Two or three screen cables, each up to 6 mm thick, have to follow a monitor arm's links without being threaded through anything. This part sits on a painted steel tube, 20 mm wide and 30 mm high with 2.5 mm corners, and carries the cables below it. It can be slid on from the tube's end before the arm is put together. Afterwards it must stay where it is pushed, without marking the paint, and let cables be laid in and taken out from the side. It should also store a 4 mm hex key. The load is a few newtons, and with two to an arm we need 100,000 a year.

Since it can go on from the end, I make it a closed band, which has no snap to break. It is moulded in polypropylene with 1.6 mm walls and is 18 mm long. The inside is 20.5 by 30.5 mm, so it clears the paint. Two rounded ribs on the side walls reach 0.3 mm past the tube's sides; the walls spring on them and hold the clip in place.

Below the band hangs a J-shaped hook with a space 20.5 mm wide and 16.5 mm high. Its free lip stops 7 mm short of the band, so a 6 mm cable slips in from the side and then lies below the lip's edge. On the closed side a small ledge takes the hex key on its flats. It lies 3.8 mm under the band at the middle of the clip, so that it springs on the key; the draft opens the gap to 4 mm at the ends and leads the key in. With the ledge 0.6 mm lower, the gap would be 0.4 mm too wide, and the key could slide out when the arm swings.

The whole shape is one outline drawn along the tube, with draft both ways from the middle, so the mould opens in that direction without slides.

The part in CadQuery (millimetres):

```python
"""Cable clip. A closed band, slid on from the tube's end before the arm is put together."""

import math

import cadquery as cq

DRAFT = 0.6
LINK_H = 30
LINK_W = 20
LINK_R = 2.5
CLIP_W, CLIP_WALL, CLIP_DROP, CLIP_LIP, CLIP_PLAY, CLIP_GRIP = 18, 1.6, 35, 11, 0.25, 0.3
BEND = 0.6

y, z = LINK_W / 2 + CLIP_PLAY, LINK_H / 2 + CLIP_PLAY
half = CLIP_W / 2
inset = half * math.tan(math.radians(DRAFT))


def outline(x, d):
    """Outline of band, hook and ledge at x, drawn in by d."""
    outer, inner, top = y + CLIP_WALL - d, y + d, z + CLIP_WALL - d
    bend_y, bend_z = y - BEND, CLIP_WALL - CLIP_DROP + BEND
    floor, lip = CLIP_WALL - CLIP_DROP - d, CLIP_LIP - CLIP_DROP - d
    # ledge for a 4 mm hex key, 3.8 mm under the band at the middle, so that it springs on the key
    ledge_z, ledge_t = -z - CLIP_WALL - 4.4, 0.75 * CLIP_WALL - 2 * d
    ledge_end = -y + 2.5 * CLIP_WALL - d
    return (
        cq.Workplane("YZ", origin=(x, 0, 0))
        .moveTo(-outer, bend_z)
        .lineTo(-outer, z)
        .tangentArcPoint((-y, top), relative=False)
        .lineTo(y, top)
        .tangentArcPoint((outer, z), relative=False)
        .lineTo(outer, -z)
        .tangentArcPoint((y, -top), relative=False)
        .lineTo(-inner, -top)
        .lineTo(-inner, ledge_z + ledge_t / 2)
        .lineTo(ledge_end, ledge_z + ledge_t / 2)
        .lineTo(ledge_end, ledge_z - ledge_t / 2)
        .lineTo(-inner, ledge_z - ledge_t / 2)
        .lineTo(-inner, bend_z)
        .tangentArcPoint((-bend_y, floor), relative=False)
        .lineTo(bend_y, floor)
        .tangentArcPoint((inner, bend_z), relative=False)
        .lineTo(inner, lip)
        .lineTo(outer, lip)
        .lineTo(outer, bend_z)
        .tangentArcPoint((bend_y, d - CLIP_DROP), relative=False)
        .lineTo(-bend_y, d - CLIP_DROP)
        .tangentArcPoint((-outer, bend_z), relative=False)
        .close()
        .val()
    )


def opening(d):
    """Room for the link, widened by d."""
    return cq.Sketch().rect(2 * (y + d), 2 * (z + d)).vertices().fillet(LINK_R + d)


hole = (
    cq.Workplane("YZ")
    .placeSketch(opening(0), opening(inset).moved(cq.Location(cq.Vector(0, 0, half))))
    .loft(ruled=True)
)
clip = cq.Workplane(obj=cq.Solid.makeLoft([outline(0, 0), outline(half, inset)], True)).cut(hole)

# the side walls spring on two ribs
rib_y = LINK_W / 2 - CLIP_GRIP + 1
rib_end = 1 - half * math.tan(math.radians(2))
for side in (-1, 1):
    rib = cq.Solid.makeCone(1, rib_end, half, cq.Vector(0, side * rib_y, 0), cq.Vector(1, 0, 0))
    clip = clip.union(cq.Workplane(obj=rib))

result = clip.mirror("YZ", union=True)
```
